- An oven is held on a stand by an M8 thumbscrew from below. With the oven off, this part must keep the screw from dropping out.
- Datum: the stand's top face, a 3 mm aluminium wall with an 11.5 mm hole. This part lies loose on it, centred by the hole.
- The screw's collar must bear on the wall's underside, not on this part.
- The oven's base ends up 9 mm above the datum and must not be held off its feet.
- The screw weighs about 43 g. It must slide and turn by hand, and is gripped by a bought silicone O-ring, 7.5 mm bore and 1.5 mm cord, which this part houses.
- Rain and warmth from the oven.
- One a stand, 20,000 a year.

The part has to house a ring that grips the screw, and stay out of the clamped joint. I turn it from stainless 304 bar and blacken it, so it needs no powder coat, which would change the fits.

The body is 15 mm across and 8 mm high, 1 mm short of the oven's base, so the oven sits on its feet. Below it an 11 mm step centres the part in the 11.5 mm hole. The step is 2.5 mm long, 0.5 mm less than the wall, so the screw's collar reaches the wall first. A 0.3 mm chamfer leads it in.

The bore is 8.5 mm and plain, so the screw runs free. Half way up the body is a groove 10.4 mm across and 2 mm wide. On an 8 mm screw it leaves 1.2 mm for the 1.5 mm cord, a 20% squeeze that holds the screw's 0.4 N. Bore and groove are cut in one chucking, which keeps them concentric.

CAD program (FreeCAD, mm):

```python
"""Spacer."""

import FreeCAD as App
import Part
from FreeCAD import Vector

FIT = 0.3  # chamfer that leads the step into its hole
SPACER_D, SPACER_H = 15, 8
STEP_D, STEP_H, SPACER_BORE = 11, 2.5, 8.5  # the screw runs free in the bore
GROOVE_D = 10.4
GROOVE_W = 2

groove = Part.makeCylinder(
    GROOVE_D / 2, GROOVE_W, Vector(0, 0, SPACER_H / 2 - GROOVE_W / 2)
)

body = Part.makeCylinder(SPACER_D / 2, SPACER_H)
step = Part.makeCylinder(STEP_D / 2, STEP_H - FIT, Vector(0, 0, FIT - STEP_H))
lead = Part.makeCone(STEP_D / 2 - FIT, STEP_D / 2, FIT, Vector(0, 0, -STEP_H))
bore = Part.makeCylinder(SPACER_BORE / 2, SPACER_H + STEP_H + 2, Vector(0, 0, -STEP_H - 1))

result = body.multiFuse([step, lead]).cut(bore).cut(groove).removeSplitter()
Part.show(result)
```
